A turbomolecular vacuum pump has a port for dry gas in its die-cast aluminium base, and we need the piece that keeps this port shut whenever no gas line is fitted. Measured inward from the port's flat seat, an O-ring recess 11.7 mm across is 1.15 mm deep and holds a ring of 8.5 mm bore and 1.5 mm cord; an M6 x 1 thread follows to 7.2 mm, then a room with at least 6 mm free. The seat lies at the bottom of a 13.6 mm counterbore about 2 mm deep, and the user must be able to open and close the port from outside with a common hand tool; inside are about 3 mbar and traces of solvent, outside is the atmosphere, and the pump is baked at 80 °C; we need 2,000 a year.

The port needs a vacuum-tight stopper that comes out and goes back with a hand tool. Every face but the slot is round about one axis, so I turn it from 304 bar. Stainless steel stands the solvent bare, and it is less likely to gall in the aluminium thread than an aluminium plug.

The 13 mm head covers the 11.7 mm recess and lands on 0.65 mm of metal all round. That stop sets the O-ring's squeeze at 0.35 of 1.5 mm, or 23%. 

The counterbore leaves 0.3 mm round the head, too little for a socket, so it is driven from its face. A slot 1.6 mm wide and 1.6 mm deep takes a flat screwdriver.

The first 1 mm of the stem is plain. It stays within the 1.15 mm recess, so the thread's run-out cannot hold the head off its seat. The 10 mm stem fills all 6 mm of the port's thread.

The model, in FreeCAD:

```python
"""Purge plug."""

import FreeCAD as App
import Part
from FreeCAD import Vector

PITCH = {3: 0.5, 4: 0.7, 5: 0.8, 6: 1, 8: 1.25, 16: 1}
PURGE_SINK = 13.6
PLUG_L = 10
PLUG_HEAD_H = 3.2
PURGE_HEAD_R, PURGE_SLOT = 6.5, 1.6


def turned(section):
    points = [Vector(r, 0, z) for r, z in section]
    face = Part.Face(Part.makePolygon(points + points[:1]))
    return face.revolve(Vector(0, 0, 0), Vector(0, 0, 1), 360)


def threaded_stem(d, length):
    """Half section of a thread below z = 0, from its tip to its head."""
    root = d / 2 - 0.72 * PITCH[d]
    return [(root, -length), (d / 2, d / 2 - root - length), (d / 2, 0)]


plug = turned([(0, -PLUG_L), *threaded_stem(6, PLUG_L), (PURGE_HEAD_R, 0), (PURGE_HEAD_R, PLUG_HEAD_H), (0, PLUG_HEAD_H)])
slot = Part.makeBox(
    PURGE_SINK, PURGE_SLOT, 2 * PURGE_SLOT,
    Vector(-PURGE_SINK / 2, -PURGE_SLOT / 2, PLUG_HEAD_H - PURGE_SLOT),
)

result = plug.cut(slot).removeSplitter()
Part.show(result)
```
